A fabric bellows covers the lift rails on the front of a welding robot's column. We need the piece that holds its fixed end; there is one at the bottom of the lower bellows and one at the top of the upper.

Measure from the column's centreline and front face. The bellows is 684 mm wide and 110 mm deep, open toward the column, and its front lies 115 mm out. Its end has a flap 20 mm wide along the front and both sides, with hook-and-loop tape that is glued to your part. Two upright steel bars stand at least 20 mm out of the column's face, with their outer edges 290 mm either side of the centreline. They pass through your part's level. At the upper end, a toothed rack between them stands 60 mm out. Near the top of its travel the lift's saddle also passes your part there: its back runs 117 mm out of the column's face, and its side covers run 345 mm either side of the centreline.

The bellows weighs 1.5 kg, and fitters pull it off by hand. Expect weld spatter. 120 a year.

The flap needs a flat, three-sided seat, and the column's bars must pass inside it. That gives a U-shaped plate, laser-cut from 8 mm S355 and welded on.

It is 684 mm wide, like the bellows, and 115 mm deep, so it reaches from the bellows' front back to the column's face. The saddle then clears it by 2 mm in front and its covers by 3 mm at each side, so nothing may stand out past the plate's outer edges. The opening is 580 mm wide and fits over the outer edges of the two bars. The legs touch the bars there, and the welds go along those edges. No bracket is needed.

The front strip is 22 mm deep, which covers the 20 mm flap and stays well clear of the rack. The legs are 52 mm wide, more than the side flaps need; they carry the strip, which has no other support. The load is only a hand's pull on the tape. The outer corners are rounded to 4 mm.

The part in OpenSCAD (millimetres):

```openscad
// Bellows frame. x = 0 is the column's centreline; y runs from the bellows' front, at 0, back to the column's front face, at 115; z is up.

$fn = 96;

COLUMN_D = 480;
RAIL_PAD = [200, 290];
BELLOWS_W = 684;
BELLOWS_Y = -355;
BELLOWS_D = 110;
BELLOWS_FRAME_T = 8;

corner_r = 4;
front_w = 22;
depth = -COLUMN_D / 2 - BELLOWS_Y;

// A rectangle with rounded corners, centred on x, with its front edge at y = 0.
module outline(width, depth, radius) {
    offset(r = radius)
        offset(delta = -radius)
            translate([-width / 2, 0])
                square([width, depth]);
}

linear_extrude(BELLOWS_FRAME_T)
    difference() {
        outline(BELLOWS_W, depth, corner_r);
        translate([-RAIL_PAD[1], front_w])
            square([2 * RAIL_PAD[1], 2 * BELLOWS_D - front_w]);
    }
```
